A fixed axle carries one road wheel of a 1,500 kg tracked vehicle between two frame plates. From the wheel's middle, the plates lie at 86 to 96 inboard and 87 to 93 outboard, each with an open slot 20.4 wide that must also keep the axle from turning. The wheel has two bearings of 25 bore, 15 wide, against shoulders 96 apart. Sleeves of 25.1 bore fill the space from each bearing to 86. An M12 bolt with a thick washer draws the axle to the inboard plate, and at most wheels another at the outboard end holds a skirt. When the vehicle rocks over a ridge on one pair of wheels, this one takes 7.4 kN. Mud and water reach the ends. Demand is 840 a year.

Each bearing passes on 3.7 kN, 35.5 from the inboard plate's middle at worst, so the axle bends with 130 N m. At the 25 mm seat beside the shoulder that gives 85 MPa, which C45 bears easily. It is turned from bright bar, 190 long.

The middle is 30 in diameter, with shoulders 95.6 apart, 0.4 less than the wheel's. The bolt clamps the inboard bearing between shoulder and sleeve, and the outboard one floats, so tolerances never squeeze the pair. Beyond the seats the diameter drops to 24.9, and the sleeves slide on easily.

Two flats, 20 apart and 10 long, are milled at each end for the slots. The inboard end stops just short of the plate's outer face, so the washer pulls on the plate. Both ends are tapped M12, 26 deep. Zinc protects it, with the seats masked.

The model, in CadQuery:

```python
"""Axle, along z with its inboard end at -z; z = 0 is its own middle, which the bolt draws 0.2 inboard of the wheel's."""

import math
import cadquery as cq

PITCH = {3: 0.5, 4: 0.7, 5: 0.8, 6: 1, 8: 1.25, 10: 1.5, 12: 1.75, 16: 2, 20: 2.5}  # ISO 261 coarse threads
WHEEL_STACK = 172
WHEEL_BEARING = (25, 52, 15)
WHEEL_W = 144
SEAT_DEPTH = 24
AXLE_D, AXLE_END, AXLE_FLATS, AXLE_FLOAT, AXLE_THREAD = 30, 95, 20, 0.2, (12, 26)  # the axle's shoulders lie inside the wheel's, so one bearing floats
BEARING_X = WHEEL_W / 2 - SEAT_DEPTH
SPACER_X = BEARING_X + WHEEL_BEARING[2]


def tapped_hole(size, depth, end):
    """Blind tapped hole down from z = end: the thread at its major diameter, and the core hole three pitches deeper."""
    core = round(size - PITCH[size] + 0.001, 1)
    core_end = end - depth - 3 * PITCH[size]
    tip = round(core / 2 / math.tan(math.radians(140 / 2)), 3)
    return (
        cq.Workplane("XZ")
        .polyline([
            (0, end),
            (size / 2, end),
            (size / 2, end - depth),
            (core / 2, end - depth),
            (core / 2, core_end),
            (0, core_end - tip),
        ])
        .close()
        .revolve(360, (0, 0), (0, 1))
    )


def make_axle_blank(end, bearing_x):
    seat, shoulder = WHEEL_BEARING[0], bearing_x - AXLE_FLOAT
    half = [
        (0, end),
        ((seat - 0.1) / 2, end),
        ((seat - 0.1) / 2, SPACER_X + 2),
        (seat / 2, SPACER_X + 1),
        (seat / 2, shoulder),
        (AXLE_D / 2, shoulder),
    ]
    blank = (
        cq.Workplane("XZ")
        .polyline([(r, -z) for r, z in half] + half[::-1])
        .close()
        .revolve(360, (0, 0), (0, 1))
        .faces("<Z or >Z")
        .edges()
        .chamfer(1)
    )
    hole = tapped_hole(*AXLE_THREAD, end)
    return blank.cut(hole).cut(hole.mirror("XY"))


def make_axle(end, bearing_x):
    """. The flats at its ends lie in the frame's slots, which carry the load and keep it from turning."""
    flats = (
        cq.Workplane("XZ")
        .rarray(AXLE_FLATS + AXLE_D, 2 * FLATS_X + AXLE_D, 2, 2)
        .box(AXLE_D, AXLE_D, AXLE_D)
    )
    return make_axle_blank(end, bearing_x).cut(flats)


FLATS_X = WHEEL_STACK / 2 - 1

result = make_axle(AXLE_END, BEARING_X)
```
